The top of an operator's console, standing on a single neck. The operator stands in front of it and leans on it.

- Neck: steel tube, 76.1 mm outside, 70.1 mm inside. Its axis stands 39 mm right of the desk's middle and 108 mm behind it. The desk is welded on it; cables come up inside, through a grommet that needs a 35 mm hole.
- Monitor: foot of 180 x 90 mm, two M5 threads 140 mm apart.
- Keyboard: 300 x 110 mm, two M5 threads 240 mm apart, within easy reach.
- Emergency stop: M22 thread, which needs a hole of 22.3 to 22.7 mm, 40 mm head, at the right hand and clear of the keyboard.
- Load: 300 N down at the front edge.
- No sharp edges toward the operator.
- Yearly number: 20.

The parts set the size: monitor foot behind, keyboard in front and the stop button beside it fit on 520 x 310 mm. The button sits 200 mm right of the middle and 65 mm from the front edge.

The neck meets the desk near its rear edge, 108 mm behind the middle, so the cable hole comes up behind the monitor's foot. The hole is 10 mm off the neck's axis and still lies wholly inside the tube.

That leaves the front overhanging the neck by 225 mm. The sheet is 4 mm S235, which yields at 235 N/mm². With 300 N at the edge, 67,500 N mm / (250 x 4² / 6) would give 101 N/mm² if 250 mm of the width shared the load. But the neck is only 76 mm wide and the bending gathers there: over that width alone it is 333 N/mm². So the sheet alone can't be relied on.

Three flats of 30 x 5 mm, welded on edge under it, therefore carry it: one from the neck to the front fold, 10 mm left of the neck's middle to pass the keyboard's screw, and one from the neck toward each end, which stops 20 mm short of it. A flat alone then sees 67,500 / (5 x 30² / 6) = 90 N/mm², or 104 N/mm² with the 300 N at the left end, 261 mm from the neck. The flats stay 6 mm above the folds' lower edges, out of a hand's way, and 0.5 mm off the neck, so that it passes between them. The rear fold hangs 5 mm behind the neck and keeps the torch out there, so the neck is welded round its front and sides only, and to the flats.

Front and rear edges are folded down 40 mm. This stiffens the desk from left to right and gives the operator a rounded edge. Left square, the folds' ends and lower edges would be sharp where a hand or a hip meets them: so the folds' lower corners are rounded to 10 mm in the flat sheet, and the cut edges all round it to 1 mm. The outer corners of the two side flats are rounded to 10 mm too.

All holes are laser-cut flat, before folding. The stop button's hole is 22.5 mm: 22 mm would leave its M22 thread no play, and less once the desk is painted.

The model, in CadQuery:

```python
"""Desk."""

import cadquery as cq

CLEAR = {3: 3.4, 4: 4.5, 5: 5.5, 6: 6.6, 8: 9, 10: 11, 12: 13.5, 16: 17.5, 20: 22}  # ISO 273 medium
GROMMETS = {"Web": (110, 10), "Floor": (110, 4), "Pedestal": (90, 5), "Cabinet": (90, 2), "Elbow": (50, 17), "Arm": (50, 8), "Lid": (40, 2), "Desk": (35, 4), "Nose": (20, 10)}  # hole and wall
NECK, NECK_AT = (76.1, 3), (-4365, -588)
DESK, DESK_AT, DESK_TURN, DESK_T = (520, 310, 40), (-4450, -665, 1830), -28, 4
MONITOR_AT = (30, 50)
KEYBOARD_AT = (-70, -60)
STOP_BUTTON_AT, STOP_BUTTON_HOLE = (200, -90), 22.5  # leaves the M22 thread play, even when painted
DESK_FLAT, FLAT_SHIFT, FLAT_IN, NECK_PLAY = (5, 30), 10, 20, 0.5  # flats on edge carry the sheet; the front one passes the keyboard's screw, the others end inside the sheet's ends
DESK_CORNER, DESK_EDGE = 10, 1  # radii of the lower corners and of the sheet's cut edges
DESK_BEND = 4  # inner radius of the folds

DESK_FRAME = cq.Location(DESK_AT, (0, 0, 1), DESK_TURN)
NECK_ON_DESK = (DESK_FRAME.inverse * cq.Location((*NECK_AT, DESK_AT[2]))).toTuple()[0][:2]
DESK_WAY = (NECK_ON_DESK[0], NECK_ON_DESK[1] + 10)
MONITOR_BOLTS = [(MONITOR_AT[0] + x, MONITOR_AT[1]) for x in (-70, 70)]
KEYBOARD_BOLTS = [(KEYBOARD_AT[0] + x, KEYBOARD_AT[1]) for x in (-120, 120)]

w, d, h = DESK
(t, depth), (neck_x, neck_y) = DESK_FLAT, NECK_ON_DESK

# the bent sheet, open below and at both ends
inside = (
    cq.Workplane("XY", origin=(0, 0, -h))
    .box(w, d - 2 * DESK_T, h - DESK_T, centered=(True, True, False))
    .edges("|X and >Z")
    .fillet(DESK_BEND)
)
desk = (
    cq.Workplane("XY", origin=(0, 0, -h))
    .box(w, d, h, centered=(True, True, False))
    .edges("|X and >Z")
    .fillet(DESK_BEND + DESK_T)
    .cut(inside)
)

# flats toward both ends; all are drawn from within the sheet, as one with it
desk = desk.union(
    cq.Workplane("XY", origin=(0, neck_y, -DESK_T - depth))
    .box(w - 2 * FLAT_IN, t, depth + DESK_T / 2, centered=(True, True, False))
)
desk = desk.edges("|Y").filter(lambda e: e.Center().z < -depth).fillet(DESK_CORNER)  # the folds' lower corners, and the flats'
desk = desk.edges("|X and <Z").fillet(DESK_EDGE)  # runs on along the cut edges all round the sheet

# flat to the front fold
front = -(d - DESK_T) / 2
desk = desk.union(
    cq.Workplane("XY", origin=(neck_x - FLAT_SHIFT, front, -DESK_T - depth))
    .box(t, neck_y - front, depth + DESK_T / 2, centered=(True, False, False))
)

# room for the neck, which is welded round its front and sides, and to the flats
desk = desk.cut(
    cq.Workplane("XY", origin=(neck_x, neck_y, -DESK_T))
    .circle(NECK[0] / 2 + NECK_PLAY)
    .extrude(-h)
)

# holes through the sheet
for diameter, points in [
    (CLEAR[5], MONITOR_BOLTS + KEYBOARD_BOLTS),
    (STOP_BUTTON_HOLE, [STOP_BUTTON_AT]),
    (GROMMETS["Desk"][0], [DESK_WAY]),
]:
    desk = desk.cut(cq.Workplane("XY").pushPoints(points).circle(diameter / 2).extrude(-DESK_T))

result = desk
```
